Battery cover in the belly of a swimming toy, opened with a screwdriver for each charge. Datum: the belly's seat face, z up into the toy, mm.

- Recess below the seat, 3 deep: 49.4 x 31.4, corner radius 6.7, with two ear seats 6.8 wide, 62.2 over their ends. At mid-length a flat 16 long runs out to both flanks.
- Above the seat: a bore of 45.8 x 27.8, corner radius 4.9, 3.8 deep. A silicone ring of 1.5 cord, carried by the cover, must be squeezed to 1.2 there.
- Then the pocket, 41 x 23, with its roof at z 8.6. The cell and its leads need 9.5 of height.
- Two M2 screws, 54.4 apart, heads 3.8 x 1.7. Their thread starts 4.4 below the head, and the inserts' mouths are at z 3.2. Retaining washers keep them in the cover.
- Wet fingers must be able to pull it out.
- 100,000 a year; two mould slides at most.

The ring seals sideways, so the cover needs a spigot with a groove. The spigot stands outside the pocket's outline, which keeps it clear of the cell. Its groove is 2 mm high and 43.4 x 25.4 mm at the bottom, which leaves the ring its 1.2 mm. A 0.6 mm lip keeps the ring on when the cover comes out.

The groove is an undercut, so the injection mould has two slides. The material is ABS.

The plate is 3 mm thick and fills the recess flush. It is hollowed to a 1.8 mm floor, 1.2 mm below the seat, which gives the cell 9.8 mm of height.

Each ear keeps 1.2 mm under the screw's head. The thread then starts exactly at the insert's mouth, and the head lies just below the surface.

The ring grips when the screws are out, so a tab 12 mm long projects 2.5 mm at each side. It is 1.4 mm thick, which leaves 1.6 mm behind it for a fingernail.

The part in FreeCAD (millimetres):

```python
"""Cell cover, drawn in the toy's own frame: z up, with the belly's seat face at z -26 and the cover's middle at x 66.5."""

import math
import FreeCAD as App
import Part
from FreeCAD import Vector

THIN = 1.2
CORE_DRAFT = 0.6
LEAD_IN = 0.3
FIT = 0.1
KEEL = -29
CLEAR_D = 2.3
WELL_D = 4.4
POCKET_X, POCKET_L, POCKET_W, POCKET_R = 66.5, 41, 23, 2.5
COVER_SEAT = -26
COVER_FLOOR = -27.2
GLAND = 1.2
GLAND_Z = (-25.2, -23.2)
SPIGOT_T, SPIGOT_TOP, SEAL_LIP = 1.2, -22.4, 0.6  # the spigot stands outside the pocket, clear of the cell; its lip keeps the ring on
COVER_RIM = 4
TAB_L = 12
TAB_W = 2.5
TAB_T = 1.4
COVER_SCREWS_X, COVER_EAR_D = (39.3, 93.7), 6.4


def tan(degrees):
    return math.tan(math.radians(degrees))


def rounded_rectangle(x, y, length, width, radius, z):
    """The wire of a rounded rectangle about (x, y) at height z."""
    a, b = length / 2, width / 2
    i, j = a - radius, b - radius

    def line(x0, y0, x1, y1):
        return Part.makeLine(Vector(x + x0, y + y0, z), Vector(x + x1, y + y1, z))

    def corner(cx, cy, start):
        return Part.makeCircle(radius, Vector(x + cx, y + cy, z), Vector(0, 0, 1), start, start + 90)

    return Part.Wire([
        line(a, -j, a, j), corner(i, j, 0),
        line(i, b, -i, b), corner(-i, j, 90),
        line(-a, j, -a, -j), corner(-i, -j, 180),
        line(-i, -b, i, -b), corner(i, -j, 270),
    ])


def pad(x, y, length, width, radius, z0, z1, draft=0):
    """A rounded rectangle about (x, y) at z0, drawn to z1; it narrows by its draft on the way."""
    base = rounded_rectangle(x, y, length, width, radius, z0)
    if not draft:
        return Part.Face(base).extrude(Vector(0, 0, z1 - z0))
    lean = abs(z1 - z0) * tan(draft)
    end = rounded_rectangle(x, y, length - 2 * lean, width - 2 * lean, radius - lean, z1)
    return Part.makeLoft([base, end], True, True)


def cover_ears(z0, z1):
    """The slot that makes the cover's two ears."""
    left, right = COVER_SCREWS_X
    r = COVER_EAR_D / 2
    up = Vector(0, 0, 1)
    slot = Part.Wire([
        Part.makeLine(Vector(left, -r, z0), Vector(right, -r, z0)),
        Part.makeCircle(r, Vector(right, 0, z0), up, -90, 90),
        Part.makeLine(Vector(right, r, z0), Vector(left, r, z0)),
        Part.makeCircle(r, Vector(left, 0, z0), up, 90, 270),
    ])
    return Part.Face(slot).extrude(Vector(0, 0, z1 - z0))


def pocket(grown, z0, z1, draft=0):
    """The outline of the cell's pocket, grown all round."""
    return pad(POCKET_X, 0, POCKET_L + 2 * grown, POCKET_W + 2 * grown, POCKET_R + grown, z0, z1, draft)


GLAND_OUT = SPIGOT_T + GLAND


def cover_wells():
    wells = []
    for x in COVER_SCREWS_X:
        wells.append(Part.makeCylinder(WELL_D / 2 - FIT, COVER_SEAT - THIN - KEEL, Vector(x, 0, KEEL)))
        wells.append(Part.makeCylinder(CLEAR_D / 2, THIN, Vector(x, 0, COVER_SEAT - THIN)))
    return wells


piece = pocket(COVER_RIM, KEEL, COVER_SEAT).multiFuse([
    cover_ears(KEEL, COVER_SEAT),
    pad(POCKET_X, 0, TAB_L, POCKET_W + 2 * (COVER_RIM + TAB_W), TAB_W - 0.5, KEEL, KEEL + TAB_T),
    pocket(GLAND_OUT - FIT, COVER_SEAT, GLAND_Z[0]),
    pocket(SPIGOT_T, GLAND_Z[0], GLAND_Z[1]),
    pocket(SPIGOT_T + SEAL_LIP, GLAND_Z[1], SPIGOT_TOP),
]).removeSplitter()
piece = piece.cut(pocket(FIT, SPIGOT_TOP, COVER_FLOOR, CORE_DRAFT)).removeSplitter()

top_edges = [e for e in piece.Edges if e.CenterOfMass.z > SPIGOT_TOP - 0.01]
piece = piece.makeChamfer(LEAD_IN, top_edges)

for well in cover_wells():
    piece = piece.cut(well)

result = piece.removeSplitter()
Part.show(result)
```
